- Body of an oil-free bench vacuum pump: it ties the motor to two pump heads. 3,000 a year; one large tool for it is not affordable.
- Datum: shaft axis at mid-length, x across, y along. The motor (92 diameter, 136 long) stands on faces 44 below, with M6 screws from beneath at x ±48, y ±45.
- The drive slides in endways at mid-stroke, its rods reaching 60 above the axis.
- Heads sit 70 above, at y ±83. Each has six M5 screws on a 101 circle, pressing 1 kN each. A 16 mm neck rises from each rod's top into the head; the rod must stay under it when unscrewed.
- Four M5 screws at x ±26, y ±24 carry the handle's 381 N.
- Mains wiring runs under the floor within x ±26. Liquid from a torn diaphragm must drain outside that.
- Covers close both ends. The body is earthed.
- A base closes the underside, on four M4 screws at x ±52, y ±138; its channels outside x ±32 hold no wiring. Under the floor hang a terminal block, on two M4 screws at x 0, y 54 and 102, and two M4 earth screws at x ±13, y 106. Two M12 glands at x ±12, y 132 pass the motor's and the timer's leads.
- A timer box sits on the flank at -x, on two M4 screws: at y 27, 29 above the axis, and at y 111, 15 below it. Its lead needs a 10 mm hole at y 112, 7 above the axis.
- Room: 340 x 160 x 150 mm.

Everything the body carries can hang on one constant section, so it is an aluminium extrusion, 122 mm square and 302 long, which needs only a modest die. It is sawn, milled, tapped and powder coated, with threads and earth pads left bare.

- **Deck:** 8 mm gives the heads' M5 screws 1.6 diameters of thread. Its underside lies 62 mm above the shaft, so the rods pass 2 mm below it.
- **Ribs:** two run under the deck, 9 mm deep and 33 apart, beside the 30 mm rod openings. At mid-stroke they catch a loose rod that swings sideways.
- **Floor:** 5 mm thick in the middle, it falls to 3 mm in two gutters. Four 6.6 mm drains at x ±36 let liquid out beyond the wiring. Six holes pierce the middle, right over the wiring: two for glands, two for terminal screws and two for earth screws. All must be sealed: the terminal screws with thread locker, the earth screws with a dab of neutral-cure silicone over their ends inside, as locker could creep onto the earth pads and insulate them.
- **Rails:** the floor's edges are 8 mm thick and carry the motor's feet.
- **Flanks:** 4 mm thick.
- **Screw ports:** two open ports at x ±51 run the full length, so the upper cover screws need no drilled holes.

The model, in CadQuery:

```python
"""Housing. z = 0 is the bench, 93 below the shaft axis; x and y are as in the brief."""

from math import cos, radians, sin
import cadquery as cq

width, length, foot_h, base_h = 122, 302, 8, 33
seam_z = foot_h + base_h
deck_z = seam_z + width
flank_t, deck_t, floor_t, rail_t = 4, 8, 5, 8
floor_x, gutter_xs, gutter_t = 22, (31, 40), 3  # the floor sheds liquid into two gutters, clear of the wiring under it
drain_d, drain_x, drain_y = 6.6, 36, 100  # from the gutters through the base's empty side channels to the bench
port_d = 2.8
upper_x = 51
upper_z = 156
neck_hole_d, lean_rib = 30, (4, 9)  # a rib each side keeps a loose rod under its opening
wire_hole_d = 10
floor_glands = [(12, 132), (-12, 132)]
tie_x, tie_y = 52, 138  # base screws
motor_x = 48
motor_y = 45
head_y = 83
bolt_r = 50.5
guide_screw = (26, 24)
box_y = 69
box_z = 100
box_screws = [(42, 22), (-42, -22)]
feed_x = -43
units = {"Capacitor": (-88, (36, 50, 24)), "Supply": (-8, (34, 56, 22)), "Terminals": (78, (40, 36, 20))}  # the terminals hang under the housing
housing_earths = [(13, 106), (-13, 106)]


def four(x, y):
    return [(i * x, j * y) for j in (-1, 1) for i in (-1, 1)]


bolts = [(bolt_r * sin(radians(a)), bolt_r * cos(radians(a))) for a in range(0, 360, 60)]
deck_holes = [(x, y + s * head_y) for s in (-1, 1) for x, y in bolts] + four(*guide_screw)
unit_screws = lambda *names: [(0, units[n][0] + s * (units[n][1][1] / 2 + 6)) for n in names for s in (-1, 1)]
terminal_screws = unit_screws("Terminals")


def housing_body():
    x, high, rib = width / 2 - flank_t, deck_z - deck_t, neck_hole_d / 2 + 1.5
    floor = [(floor_x, seam_z + floor_t), *((u, seam_z + gutter_t) for u in gutter_xs), (gutter_xs[1] + 1, seam_z + rail_t), (x, seam_z + rail_t)]
    deck = [(x, high - 3), (upper_x - 3, high - 3), (upper_x - 3, high), (rib + lean_rib[0], high), (rib + lean_rib[0], high - lean_rib[1]), (rib, high - lean_rib[1]), (rib, high)]
    half = floor + deck
    outline = half + [(-u, v) for u, v in half[::-1]]
    room = cq.Sketch().polygon(outline + outline[:1]).vertices().fillet(1)

    end = cq.Plane.named("XZ", origin=(0, length / 2, 0))
    ports = [(-upper_x, upper_z), (upper_x, upper_z)]
    slits = [(u, v - 5 / 2) for u, v in ports]
    return (
        cq.Workplane("XY", origin=(0, 0, seam_z))
        .box(width, length, width, centered=(True, True, False))
        .edges("|Y")
        .fillet(1)
        .cut(cq.Workplane(end).placeSketch(room).extrude(length))
        .cut(cq.Workplane(end).pushPoints(ports).circle(port_d / 2).extrude(length))
        .cut(cq.Workplane(end).pushPoints(slits).rect(port_d / 2, 5).extrude(length))
    )


def drills(plane, d, places, depth):
    return cq.Workplane(plane).pushPoints(places).circle(d / 2).extrude(depth)


DECK = cq.Plane.named("XY", origin=(0, 0, deck_z))
SEAM = cq.Plane.named("XY", origin=(0, 0, seam_z))
BOX = cq.Plane(origin=(-width / 2, box_y, box_z), xDir=(0, -1, 0), normal=(-1, 0, 0))

result = housing_body()
for d, places in (neck_hole_d, [(0, -head_y), (0, head_y)]), (5, deck_holes):
    result = result.cut(drills(DECK, d, places, -(deck_t + 1)))
for d, places in (6.6, four(motor_x, motor_y)), (drain_d, four(drain_x, drain_y)), (4, four(tie_x, tie_y) + terminal_screws + housing_earths), (12, floor_glands):
    result = result.cut(drills(SEAM, d, places, rail_t + 1))
for d, places in (4, box_screws), (wire_hole_d, [(feed_x, 0)]):
    result = result.cut(drills(BOX, d, places, -(flank_t + 1)))
```
